Between the two sections of a tandem gear pump, whose housings stand 70 mm apart, a body must carry the inner ends of all four gear shafts and keep the two pressure circuits separate. Taking its centre as datum, shafts lie at x = ±26 on both faces; each runs in a bush 39 mm outside and 30 long, and reaches 31 mm in. A 26 mm coupling joins the two shafts at x = −26, and leak oil has to pass between the shaft ends at both positions. The housings are 154 x 124 mm, plus port pads 100 mm wide that reach y = -72.5 at the outlet and 85.5 at the inlet, and locate on 8 mm dowels that stand 12 mm out at x = ±68.5, y = 6, and four M16 bolts run through on a 90 mm square. Every bush carries 27 kN toward +y, and both faces see up to 200 bar inside an oval seal of 122 x 70 mm. The yearly need is 3,000.

Ductile iron takes the bush loads, and sand casting gives the outline without machining; only the two joint faces are milled, then bored and drilled.

The bush bores go 37 mm deep from each face. In a 70 mm body they meet, so each pair becomes one passage: the coupling goes through on one side, and leak oil crosses on both. Solid iron round the bores separates the pressure circuits.

The middle of the body does little work, so iron comes out there. Each long side has a recess of 66 x 33 mm, 7 mm deep, that ends between the tie-bolt holes. Each end has a notch about 32 mm high and 10 mm deep. It leaves about 19 mm at either face, and the dowel holes need only 13. The dowels are pressed in here, in 7.98 mm holes.

CAD program (build123d, mm):

```python
"""Bearing carrier."""

from math import cos, radians, sin, tan
from build123d import *

CENTRES = 52
HALF, CORNER_R, LOBE_X, CREASE, CREASE_R = 62, 17, 77, (63, 38), 6
DRAFT, EDGE_R, BLEND_R = 1, 2, 2.5
BOLT_PITCH = 90
BOLT_HOLE_D = 17
CARRIER_L, RECESS, RECESS_DEPTH, RECESS_DRAFT = 70, (66, 33), 7, 8
NOTCH_X, NOTCH_W, NOTCH_R = 67, 34, 8
BUSH_D = 39
BUSH_SINK = 0.5
BUSH_BORE_DEPTH = 37
DOWEL_DEPTH = 13
DOWEL_PRESS_D = 7.98
DOWELS = [(side * 68.5, 6) for side in (-1, 1)]  # off the centre line, so that no casting fits with inlet and outlet swapped
DRAIN_D, DRAIN_Y, DRAIN_L, DRAIN_SLANT, DRAIN_MOUTH_D, DRILL_POINT = 5, 26, 40, 28, 10, 0.3
DOWN = (Align.CENTER, Align.CENTER, Align.MAX)
FLIP = Rot(0, 180, 0)


def turned(points):
    """A body of revolution about z, from the (radius, z) corners of its section."""
    with BuildPart() as body:
        with BuildSketch(Plane.XZ):
            Polygon(*points, align=None)
        revolve(axis=Axis.Z)
    return body.part


def outline():
    """The stack's section: four bolt corners, and a lobe round each gear."""
    x, y = CREASE
    with BuildSketch() as section:
        with BuildLine():
            Polyline((x, -y), (HALF, -HALF), (0, -HALF), (0, HALF), (HALF, HALF), (x, y))
            ThreePointArc((x, y), (LOBE_X, 0), (x, -y))
        make_face()
        mirror(about=Plane.YZ)
        fillet(section.vertices().filter_by(lambda v: abs(abs(v.Y) - y) < 0.1), CREASE_R)
        fillet(section.vertices().filter_by(lambda v: abs(v.Y) > HALF - 0.1), CORNER_R)
    return section.sketch


def drain(x):
    """The plane at the mouth of the drilling from the inlet to the bush bore at x, on a joint face that looks up."""
    lean = Vector(-x, DRAIN_Y).normalized() * sin(radians(DRAIN_SLANT))
    return Plane((0, DRAIN_Y, 0), z_dir=(lean.X, lean.Y, cos(radians(DRAIN_SLANT))))


def joint_holes(*drained):
    """Bush bores, dowel holes and drains under a joint face at z = 0."""
    with BuildPart() as holes:
        with GridLocations(CENTRES, 0, 2, 1):
            Cylinder(BUSH_D / 2, BUSH_BORE_DEPTH, rotation=(0, 0, -90), align=DOWN)
            Cone(BUSH_D / 2, BUSH_D / 2 + BUSH_SINK, BUSH_SINK, rotation=(0, 0, -90), align=DOWN)
        with Locations(DOWELS):
            Cylinder(DOWEL_PRESS_D / 2, DOWEL_DEPTH, align=DOWN)
        for x in drained:
            with Locations(drain(x)):
                add(turned([(0, 0), (DRAIN_D / 2, 0), (DRAIN_D / 2, -DRAIN_L), (0, -DRAIN_L - DRILL_POINT * DRAIN_D)]))
        if drained:
            with Locations((0, DRAIN_Y)):
                Cone(0, DRAIN_MOUTH_D / 2, DRILL_POINT * DRAIN_MOUTH_D, align=DOWN)
    return holes.part


def carrier_casting(stock=0):
    """The carrier as it leaves the sand, with stock on both joint faces."""
    with BuildPart() as recess:
        with BuildSketch(Plane.XZ.offset(HALF)):
            RectangleRounded(*RECESS, 2 * EDGE_R)
        extrude(amount=-RECESS_DEPTH, taper=RECESS_DRAFT)
        fillet(recess.faces().sort_by(Axis.Y)[-1].edges(), BLEND_R)
    with BuildPart() as notch:
        with BuildSketch(Plane.XZ.offset(HALF)), Locations((NOTCH_X - HALF * tan(radians(DRAFT)), 0)):
            RectangleRounded(NOTCH_W, NOTCH_W, NOTCH_R, align=(Align.MIN, Align.CENTER))
        extrude(amount=-HALF, taper=DRAFT)
        mirror(about=Plane.YZ)
    with BuildPart() as casting:
        extrude(outline(), CARRIER_L / 2 + stock, both=True)
        split(bisect_by=Plane.XZ)
        add([recess.part, notch.part], mode=Mode.SUBTRACT)
        fillet(casting.edges(Select.NEW).filter_by(lambda e: e.center().Y < -1), EDGE_R / 2)
        mirror(about=Plane.XZ)
    return casting.part


with BuildPart() as carrier:
    add(carrier_casting())
    with Locations(Pos(0, 0, CARRIER_L / 2), Pos(0, 0, -CARRIER_L / 2) * FLIP):
        add(joint_holes(), mode=Mode.SUBTRACT)
    with GridLocations(BOLT_PITCH, BOLT_PITCH, 2, 2):
        Hole(BOLT_HOLE_D / 2)

result = carrier.part
```
